Four fixtures for motor housings stand in a row on this part, 367 mm apart, on the table of a machine tool. Three legs carry it, each 36 mm wide and 400 mm long, with centres 945 mm apart; from the middle leg, the fixtures' centres lie at -566, -199, 168 and 535 mm. Cutting presses on one housing with up to 1 kN, and the fixtures must return to the same place after removal. With everything mounted it weighs about 450 kg and is lifted by crane, in coolant and chips; 40 are made a year.

Stiffness between the legs decides the thickness. The worst station lies 410 mm from one leg and 535 mm from the next. Taken as a simple beam, a steel plate 420 mm wide and 39 mm thick bends about 0.04 mm there under 1 kN. At 20 mm it would bend over seven times as far.

I use stress-relieved S235, flame-cut from 40 mm plate to 1,926 x 420 mm and ground on both faces. Grinding gives all four fixtures one level.

Each station has two M12 threads to hold its fixture and two reamed 10 mm dowel holes to place it. All the dowel holes are reamed in one set-up, so the 367 mm pitch doesn't depend on reclamping.

The leg screws' heads are sunk 13 mm, which keeps the top clear. Two M12 threads for lifting eyes lie over the end legs, clear of the fixtures. Pairs of 9 mm holes hold the plate on the machine.

The model, in CadQuery:

```python
"""Fixture plate."""

import cadquery as cq

PITCH = 1.75  # M12, ISO 261 coarse
CLEARANCE = 13.5  # M12, ISO 273 medium
COUNTERBORE = 20
LEAD_IN = 0.5
SIDES = (-1, 1)

GRIPPER_PITCH = 367
TABLE_LENGTH = 1926
TABLE_DEPTH = 420
TABLE_THICK = 39
LEG = 36
LEGS = (LEG / 2 - TABLE_LENGTH / 2, 0, TABLE_LENGTH / 2 - LEG / 2)
LEG_SCREWS = [(x, side * 160) for x in LEGS for side in SIDES]
LEG_GRIP = 26  # what the heads of the leg screws clamp
EYES = [(side * (TABLE_LENGTH / 2 - LEG / 2), 0) for side in SIDES]
FIXTURES = [-566 + k * GRIPPER_PITCH for k in range(4)]
TABLE_TOOLING = [(x, side * 60) for x in FIXTURES for side in SIDES]  # holes that hold it on the machine
STATION_DOWELS = [(x + dx, y) for x in FIXTURES for dx, y in ((-55, -112), (132, 0))]  # a round pin and a diamond pin, through each base into its stand
FIXTURE_SCREWS = [(x + side * 60, 0) for x in FIXTURES for side in SIDES]

table = (
    cq.Workplane("XY", origin=(0, 0, -TABLE_THICK))
    .box(TABLE_LENGTH, TABLE_DEPTH, TABLE_THICK, centered=(True, True, False))
    .edges("|Z")
    .chamfer(10)
    .faces(">Z")
    .workplane(origin=(0, 0, 0))
    # leg screws, their heads sunk in the plate
    .pushPoints(LEG_SCREWS)
    .cboreHole(CLEARANCE, COUNTERBORE, TABLE_THICK - LEG_GRIP)
    .pushPoints(TABLE_TOOLING)
    .hole(9)
    # blind M12 threads over deeper core holes
    .pushPoints(EYES)
    .cboreHole(12 - PITCH, 12, 23, depth=26.5)
    .pushPoints(FIXTURE_SCREWS)
    .cboreHole(12 - PITCH, 12, 21, depth=24.5)
    # reamed dowel holes with their lead-in
    .pushPoints(STATION_DOWELS)
    .cskHole(10, 10 + 2 * LEAD_IN, 90, depth=16)
)

result = table
```
